Two terminals bring the current of a drone's battery cell through the front wall of its plastic case. 200,000 a year.

Measured from the wall's rim and its outer face:
- Wall: 1.0 mm thick, leaning slightly for its mould, with a notch in the rim 6.2 mm wide and 0.3 mm deep. A lid closes flat on the rim.
- Outside, a sprung contact 5 mm wide presses 2.1 mm below the rim with up to 3.7 N, each time the battery is put in.
- Inside, a 1.4 mm lead is soldered on, centred 2.7 mm below the rim at one terminal and 5.6 mm at the other. Both terminals should be the same piece.
- Current: 4.4 A steady, 9 A for seconds.
- The case's floor is 9 mm below the rim.
- Dry use, with many battery changes.

A strip folded over the wall joins outside to inside without a hole or a rivet. It is stamped from 0.3 mm brass, which conducts and solders well and need not be springy, since the contact supplies the force. Nickel plating protects the rubbed face.

The width is 6 mm: half a millimetre more than the contact on each side, and 0.1 mm clear on each side in the notch. At 9 A the section of 6 × 0.3 = 1.8 mm² carries 5 A/mm², which is mild for seconds.

The bends have an inside radius of 0.3 mm, one thickness, and leave 1.3 mm between the legs, so the clip drops over the leaning 1.0 mm wall. Its top has to lie flush in the notch, where the lid traps it. Square edges on the notch prevent that: with the outer leg against the wall, the outer edge cuts 0.3 × (√2 − 1) = 0.12 mm into the bend, and even with the clip centred on the wall the top stands 0.04 mm above the rim. So the case's designer is asked for a 0.3 mm chamfer on both long edges of the notch's floor, outside and inside. With a leg against the wall, the tightest place, the chamfer is the chord of the bend's inside curve and clears it, so the top lies flush on the 1.0 − 2 × 0.3 = 0.4 mm of floor that is left. The inner leg has 6 mm of flat, enough for the lead at either height. The outer leg has 7.8 mm.

The part in CadQuery (millimetres):

```python
"""Battery terminal."""

import cadquery as cq

STRIP = 0.3
PACK_WALL = 1.0
TERMINAL_W, TERMINAL_LEGS, TERMINAL_BEND_R = 6, (7.8, 6), 0.3
TERMINAL_TOP = PACK_WALL + 0.3 - 2 * TERMINAL_BEND_R  # the flat between the bends


def make_battery_terminal():
    """A clip over the tray's front wall; the origin is the foot of its outer leg."""
    inner, outer = TERMINAL_BEND_R, TERMINAL_BEND_R + STRIP
    return (
        cq.Workplane("YZ")
        .moveTo(-STRIP / 2, 0)
        .vLine(TERMINAL_LEGS[0])
        .tangentArcPoint((outer, outer))
        .hLine(TERMINAL_TOP)
        .tangentArcPoint((outer, -outer))
        .vLine(-TERMINAL_LEGS[1])
        .hLine(-STRIP)
        .vLine(TERMINAL_LEGS[1])
        .tangentArcPoint((-inner, inner))
        .hLine(-TERMINAL_TOP)
        .tangentArcPoint((-inner, -inner))
        .vLine(-TERMINAL_LEGS[0])
        .close()
        .extrude(TERMINAL_W / 2, both=True)
    )


result = make_battery_terminal()
```
